Three servo motors in a robot arm each drive a 5 mm pitch belt, 9 mm wide, through a 30-tooth pulley that passes up to 2.3 Nm, in both directions, at up to 6,500 rpm. From the motor's mounting face, the 14 mm shaft has its shoulder at 3 mm and its tip at 16 mm, with a 5 mm key standing 2 mm out of it over 12 mm of length, and the belt's centre must run at 15 mm. The belt has to be held on both sides, yet go on and off over the free end, where a separate flange with a 21.9 mm spigot is drawn down by a screw in the shaft and seats 16.5 mm from the mounting face; 6,000 pulleys are needed a year.

Thirty teeth make a pulley 46.6 mm across, with a 10 mm toothed face for the 9 mm belt. One flange, 53 mm across and 1 mm thick, is turned in one piece with it on the motor side. It stands 1.5 mm above the belt's back. The other end stays open, so that the belt can go on and a 3 mm end mill, held parallel to the axis, can cut the 3.2 mm grooves from there down to the flange. A hob would run into the flange.

A 24 mm hub reaches down to the shaft's shoulder. The open end has a 22 mm recess for the separate flange's spigot. Its floor lies 0.5 mm beyond the shaft's tip, so the end screw clamps the pulley and not the shaft.

The key carries 2.3 / 0.007 = 330 N. Over 2 by 12 mm that is 14 MPa, which 6061-T6 bears easily. The keyway is broached and leaves 2.5 mm of hub at its corners. The teeth are anodised against wear.

CAD program (FreeCAD, mm):

```python
"""Large motor pulley."""

import math

import FreeCAD as App
import Part
from FreeCAD import Vector

BREAK = 0.3  # chamfer on turned edges

shaft, shoulder, tip, key, key_out = 14, 3, 16, 5, 2
pitch, belt_z, teeth, face = 5, 15, 30, 10
rim, rim_t, hub, cap = 53, 1, 24, 22
land, groove, depth = 0.57, 3.2, 2.2  # HTD 5M


def pitch_radius(teeth, pitch):
    return teeth * pitch / (2 * math.pi)


def chamfered(points):
    """A closed chain of (radius, z) corners; a third number is a corner's chamfer."""
    chain = []
    for before, (r, z, *size), after in zip(points[-1:] + points, points, points[1:] + points[:1]):
        corner = Vector(r, 0, z)
        if size:
            for other in (before, after):
                direction = (Vector(other[0], 0, other[1]) - corner).normalize()
                chain.append(corner + direction * size[0])
        else:
            chain.append(corner)
    return chain


def half_section(points):
    """The face that is revolved about z."""
    chain = chamfered(points)
    return Part.Face(Part.makePolygon(chain + chain[:1]))


def grooves(tip_radius, low, high):
    """The HTD grooves of a pulley, one of them on -x."""
    r = groove / 2
    centre = tip_radius - depth + r
    outer = centre + groove
    a, b = Vector(centre, r, low), Vector(centre, -r, low)
    c, d = Vector(outer, -r, low), Vector(outer, r, low)
    profile = Part.Wire([
        Part.Arc(a, Vector(centre - r, 0, low), b).toShape(),
        Part.LineSegment(b, c).toShape(),
        Part.LineSegment(c, d).toShape(),
        Part.LineSegment(d, a).toShape(),
    ])
    cutter = Part.Face(profile).extrude(Vector(0, 0, high - low))
    return [cutter.rotated(Vector(0, 0, 0), Vector(0, 0, 1), 180 + i * 360 / teeth) for i in range(teeth)]


low, high = belt_z - face / 2, belt_z + face / 2
tip_radius = pitch_radius(teeth, pitch) - land

# z = 0 on the motor's flange
motor_pulley_section = [
    (shaft / 2, tip + 0.5),
    (shaft / 2, shoulder, BREAK),
    (hub / 2, shoulder, BREAK),
    (hub / 2, low - rim_t),
    (rim / 2, low - rim_t),
    (rim / 2, low, BREAK),
    (tip_radius, low),
    (tip_radius, high),
    (cap / 2, high, BREAK),
    (cap / 2, tip + 0.5),
]
pulley = half_section(motor_pulley_section).revolve(Vector(0, 0, 0), Vector(0, 0, 1), 360)
pulley = pulley.cut(grooves(tip_radius, low, high))

keyway_depth = shaft / 2 + key_out + 0.2
keyway = Part.makeBox(keyway_depth, key, 2 * belt_z + face, Vector(0, -key / 2, 0))

result = pulley.cut(keyway).removeSplitter()
Part.show(result)
```
